- Job: keep dripped silicone off the two guide rails of a moving table on a glue robot. It stands still while the table's saddle runs beneath and beside it.
- Datum: underside of the unit's bed, on its centre line.
- Ends: two end blocks, 30 mm high, with inner faces 479 mm apart. Each has two 3 mm pins that stand out 6.5 mm, at ±52.5 mm and 25.5 mm high. The front block is screwed on after the cover.
- Moving saddle: its plate reaches 27 mm high within ±46.5 mm. From there to ±60 mm it is only 19.5 mm high. Upright cheeks start at ±60 mm, and the table's underside is at 34 mm.
- The rails and blocks lie within ±41 mm.
- Load: its own weight, and a hand pressing 20 N at mid-length without touching the saddle.
- 600 a year.

The cover can be held only at its ends, because the saddle passes everywhere else. It therefore has to be a beam 478 mm long in very little height. An aluminium extrusion gives that section in one piece, with nothing to join.

The top is 2 mm thick, from 28 to 30 mm, flush with the end blocks and 1 mm above the saddle plate. Skirts 4 mm thick hang down to 20.5 mm, 1 mm above the saddle's low part. They lead drips down outside the rails and give most of the stiffness. With I of about 1,800 mm⁴, 20 N in the middle bends it by 20 × 478³ / (48 × 70,000 × 1,800) = 0.4 mm.

Its width of 114 mm leaves 3 mm to each cheek. Round ribs in the corners give metal for the pin holes, which are 3.3 mm wide so that the cover slides easily onto the rear block's pins, and the front block's pins into the cover. It is 0.3 mm short at each end. Sawing, deburring and four drilled holes finish it, before anodising.

The model, in FreeCAD:

```python
"""Y cover."""

import math
import FreeCAD as App
import Part
from FreeCAD import Vector

Y_W, Y_H, Y_ENDS, Y_END_T = 114, 30, (-249, 242), 6
Y_COVER_T = 2
Y_SKIRT = 20.5
Y_SKIRT_T = 4
Y_COVER_PLAY = 0.3
Y_PIN = (52.5, 25.5)
RIGHT = Vector(1, 0, 0)

Y_BED = (Y_ENDS[0] + Y_END_T, Y_ENDS[1] - Y_END_T)


def drill(solid, places, d, depth):
    """Plain holes, into the solid from each place (point, direction)."""
    return solid.cut([Part.makeCylinder(d / 2, depth, point, direction) for point, direction in places])


def y_cover_section(x):
    """The half of the section at +y, with the round boss for the pin in its corner."""
    radius = 3.3
    pin_y, pin_z = Y_PIN
    inside = Y_W / 2 - Y_SKIRT_T
    under = Y_H - Y_COVER_T
    # where the boss meets the underside of the top and the inside of the skirt
    boss_top = Vector(x, pin_y - math.sqrt(radius**2 - (under - pin_z)**2), under)
    boss_side = Vector(x, inside, pin_z - math.sqrt(radius**2 - (inside - pin_y)**2))
    boss = Part.Arc(boss_top, Vector(x, pin_y - radius, pin_z), boss_side).toShape()
    outline = Part.makePolygon([
        boss_side,
        Vector(x, inside, Y_SKIRT),
        Vector(x, Y_W / 2, Y_SKIRT),
        Vector(x, Y_W / 2, Y_H),
        Vector(x, 0, Y_H),
        Vector(x, 0, under),
        boss_top,
    ])
    return Part.Face(Part.Wire([boss] + outline.Edges))


length = Y_BED[1] - Y_BED[0] - 2 * Y_COVER_PLAY
half = y_cover_section(Y_BED[0] + Y_COVER_PLAY).extrude(RIGHT * length)
cover = half.fuse(half.mirror(Vector(0, 0, 0), Vector(0, 1, 0))).removeSplitter()

# the long outer edges of both skirts
outer = [e for e in cover.Edges
         if abs(e.Length - length) < 1e-3 and abs(abs(e.CenterOfMass.y) - Y_W / 2) < 1e-3]
cover = cover.makeFillet(0.6, outer)

COVER_PINS = [(Vector(x, y, Y_PIN[1]), direction)
              for x, direction in zip(Y_BED, (RIGHT, -RIGHT))
              for y in (-Y_PIN[0], Y_PIN[0])]
cover = drill(cover, COVER_PINS, 3.3, 8)

result = cover
Part.show(result)
```
